An M5 bolt passes down through a small aircraft's wing and clamps it to a seat in the fuselage. Between the skins it runs through a plywood block that would crush and loosen under the clamp. Design the piece that takes the clamp instead.

- Datum: the underside of the bolt's washer, which is 10 mm across with a 5.3 mm hole.
- The seat lies 17.7 mm below the datum on the bolt's axis. It rises 2.5 degrees toward the rear. It is printed in PA12 nylon, with a 5.5 mm hole for the bolt.
- The plywood block is 12 mm thick across the bolt and may be bored to suit. Leave at least 1.5 mm of wood on each side.
- The bolt is tightened to about 1 kN.
- It stays in the wing when the bolt is removed, outdoors and in damp.
- 80 a year.

The piece is a plain compression tube, so I cut it from stock aluminium tube and machine nothing else. A 5/16 inch tube, 7.94 mm outside with a 1.2 mm wall, leaves a bore of 5.54 mm, which the M5 bolt passes freely. It glues into an 8.1 mm hole, with 1.95 mm of wood left on each side.

The ring's area is 25 mm², so 1 kN gives 40 MPa, far below the yield of 6061-T6. The nylon seat is the weak side: bare, it would take the same 40 MPa even under a full ring, and PA12 yields at about 45 to 50 MPa, so it would creep and the bolt would loosen. I therefore ask the seat's designer for a zinc-plated steel washer, 10 mm across with a 5.3 mm hole and 1 mm thick, let in flush under the tube and glued. It bears on 55 mm² of nylon, which brings the pressure down to 18 MPa.

Length is the size that matters. Because the seat slopes, its high side under the tube's rim is only about 17.55 mm below the datum. I make the tube 17.5 mm long there, so that it never stands proud and holds the wing off its seat. A square foot would not suit the slope. Once the clamp had closed the last 0.05 mm, only the tube's rear edge would bear; its front edge would still stand 0.35 mm clear, and the wood would keep part of the clamp. So I cut the foot at 2.5 degrees, which makes the tube 17.5 mm long at the rear and 17.85 mm at the front, and the whole ring bears. It goes in one way only, with its long side forward. Turned round, it would stand 0.3 mm proud, so the long side gets a pen mark when it is cut.

The model, in CadQuery:

```python
"""Rear wing bush; y points aft. Its foot is z = 0 at the rear and slopes down to the front; its top, z = 17.5, meets the underside of the bolt's washer."""

import cadquery as cq

BUSH_D = 7.938
BUSH_WALL = 1.2
BUSH_LENGTH = 17.5

slope = 0.044  # of the wing seat, which the foot fits

ring = (
    cq.Workplane("XY", origin=(0, 0, -1))
    .circle(BUSH_D / 2)
    .circle(BUSH_D / 2 - BUSH_WALL)
    .extrude(BUSH_LENGTH + 1)
)

# everything below the sloping foot
below = (
    cq.Workplane("YZ")
    .polyline([
        (-BUSH_D, -2),
        (BUSH_D, -2),
        (BUSH_D, slope * BUSH_D / 2),
        (-BUSH_D, -slope * BUSH_D * 3 / 2),
    ])
    .close()
    .extrude(BUSH_D, both=True)
)

result = ring.cut(below)
```
